One lock of hair that falls over the brow of a plush unicorn, just right of the horn.
- Datum: top of the head on the centre line, at the cross seam in front of the ears.
- It is caught in that seam 10 mm right of centre. The allowance there is 6 mm deep.
- The horn stands on the centre line 16 mm ahead of the seam and is about 24 mm across at its base.
- The lock must pass beside the horn without riding up on it, and finish ahead of it, closer to the middle.
- It should lie forward by itself and stay limp.
- A child may tug it with 90 N.
- Needed: 100,000 a year.

A straight lock rooted 10 mm off centre would run into the horn, whose side reaches 12 mm. So the blade is cut as a curve: its middle bows about 7 mm outward as it passes the horn, then sweeps back to a narrow point ahead of it.

Felt 1 mm thick holds such an outline without a hem and still droops. It is cut flat on a steel-rule die.

The root is 9 mm wide and runs straight for 8 mm. About 5 mm of that sits in the seam, and the rest lets the lock rise clear of the plush before it folds forward. From the fold the blade reaches 29 mm. At the root a 90 N tug gives 10 MPa, and common felt tears at a few MPa. Plain felt misses that target, so the sheet needs a woven backing. The thin tip will tear sooner still, but it is also hard to grip.

CAD program (build123d, mm):

```python
"""Right inner forelock.

The origin is the middle of the root's buried end, about 10 mm right of the brief's datum and 5.6 mm below it.
x points up out of the seam, leaning 7.5 degrees to the right; y points left and z back.
"""

import math
from functools import cache
from build123d import *

FAR = 200  # wider than any lock
FELT = 1.0
LOCK_WIDTH, LOCK_FOLD_R, LOCK_FLAT = 9, 2.5, 1.2
LOCKS = {  # turn along the seam, heading, rise to the fold, its angle, radius of the droop, and the two edges from the fold on
    "right outer": (51.5, 70, 18, 108, 44, [(16.5, -15), (34, -14)], [(18, -5.5), (37, -6.5)]),
    "right middle": (65, 77.5, 12.5, 103, 49, [(17.5, -14.5), (36, -13.5)], [(18.5, -5.5), (38, -6)]),
    "right inner": (77.5, 82.5, 8, 98, 56, [(9.5, -9.5), (19.5, -10.5), (29, 1)], [(9.5, -2), (19, -4), (28, 2)]),
    "left inner": (103, 69, 7, 44, 78, [(16, 8.5), (32, 19)], [(15, 18), (30, 25)]),
    "left middle": (114, 110.5, 5.5, 95, 80, [(17, -0.5), (34, 3.5)], [(16, 7.5), (33, 11.5)]),
    "left outer": (127, 120.5, 7, 95, 100, [(17, 0.5), (34, 6.5)], [(15, 9), (30, 14)])}


def sin(degrees):
    return math.sin(math.radians(degrees))


def cos(degrees):
    return math.cos(math.radians(degrees))


def outline(curves):
    with BuildSketch() as shape:
        with BuildLine():
            for points in curves:
                Spline(points) if len(points) > 2 else Line(points)
        make_face()
    return shape.sketch


def curled(sketch, radius, thickness):
    """A flat cut laid on a cylinder along y that touches z = 0 from below. Its thickness lies outside."""
    with BuildPart() as prism:
        extrude(sketch, amount=radius, both=True)
    arc = Edge.make_three_point_arc(*[(radius * sin(a), -FAR / 2, radius * (cos(a) - 1)) for a in (-80, 0, 80)])
    patch = Face.extrude(arc, (0, FAR, 0)) & prism.part
    with BuildPart() as piece:
        thicken(patch.faces().sort_by(SortBy.AREA)[-1], amount=thickness, normal_override=(0, 0, 1))
    return piece.part


def run(bends, end):
    """The middle line of a strip that starts along +x: its points, each with its heading, and for an arc its midpoint."""
    at, heading, stations = Vector(0, 0), 0, [(Vector(0, 0), 0, None)]
    for straight, angle, radius in [*bends, (end, 0, 0)]:
        at += Vector(cos(heading), sin(heading)) * straight
        stations.append((at, heading, None))
        if angle:
            arc = lambda a: at + Vector(sin(heading + a) - sin(heading), cos(heading) - cos(heading + a)) * math.copysign(radius, angle)
            middle, at, heading = (arc(angle / 2), heading + angle / 2), arc(angle), heading + angle
            stations.append((at, heading, middle))
    return stations


def strip(bends, end, width, thickness, slant=0):
    """A strip along +x, centred on y and z, that bends toward +z for positive angles."""
    stations = run(bends, end)
    edge = lambda p, heading, side: p + Vector(-sin(heading), cos(heading)) * side * thickness / 2
    with BuildPart() as piece:
        with BuildSketch(Plane.XZ):
            with BuildLine():
                for side in (1, -1):
                    for (a, ha, _), (b, hb, middle) in zip(stations, stations[1:]):
                        ThreePointArc(edge(a, ha, side), edge(*middle, side), edge(b, hb, side)) if middle else Line(edge(a, ha, side), edge(b, hb, side))
                for p, heading, _ in (stations[0], stations[-1]):
                    Line(edge(p, heading, 1), edge(p, heading, -1))
            make_face()
        extrude(amount=width / 2, both=True)
        if slant:
            tip, heading, _ = stations[-1]
            with BuildSketch(Pos(tip.X, 0, tip.Y) * Rot(0, -heading, 0)):
                Polygon((1, -width), (slant / 2, -width), (-1.5 * slant, width), (slant, width), (slant, -width), align=None)
            extrude(amount=thickness, both=True, mode=Mode.SUBTRACT)
    return piece.part


def flat_blade(one, other):
    return outline([one, other, [one[0], other[0]], [one[-1], other[-1]]])


def blade(radius, one, other):
    """A blade of felt between two edges. It starts along +x, centred on z, and droops on a cylinder along y."""
    flat = flat_blade(one, other)
    middle = flat.bounding_box().center().X
    seen = lambda p: ((radius - FELT / 2) * math.sin((p.X - middle) / radius), p.Y)
    steps = lambda edge: 1 if abs((edge @ 1 - edge @ 0).X) < 0.01 else 10
    arch = curled(outline([[seen(edge @ (k / steps(edge))) for k in range(steps(edge) + 1)] for edge in flat.edges()]), radius - FELT / 2, FELT)
    with BuildPart() as piece:
        with Locations(Pos(0, 0, -radius) * Rot(0, math.degrees(middle / radius), 0) * Pos(0, 0, radius - FELT / 2)):
            add(arch)
    return piece.part


def lock_fold(which):
    rise, angle = LOCKS[which][2:4]
    return [(rise, -angle, LOCK_FOLD_R)], LOCK_FLAT


def lock_blade(which):
    radius, one, other = LOCKS[which][4:]
    return radius, [(0, -LOCK_WIDTH / 2), *one], [(0, LOCK_WIDTH / 2), *other]


@cache
def forelock(which):
    """It rises from its seam, folds forward and falls over the brow."""
    tip, heading, _ = run(*lock_fold(which))[-1]
    with BuildPart() as lock:
        add(strip(*lock_fold(which), LOCK_WIDTH, FELT))
        with Locations(Pos(tip.X, 0, tip.Y) * Rot(0, -heading, 0)):
            add(blade(*lock_blade(which)))
    return lock.part


result = forelock('right inner')
```
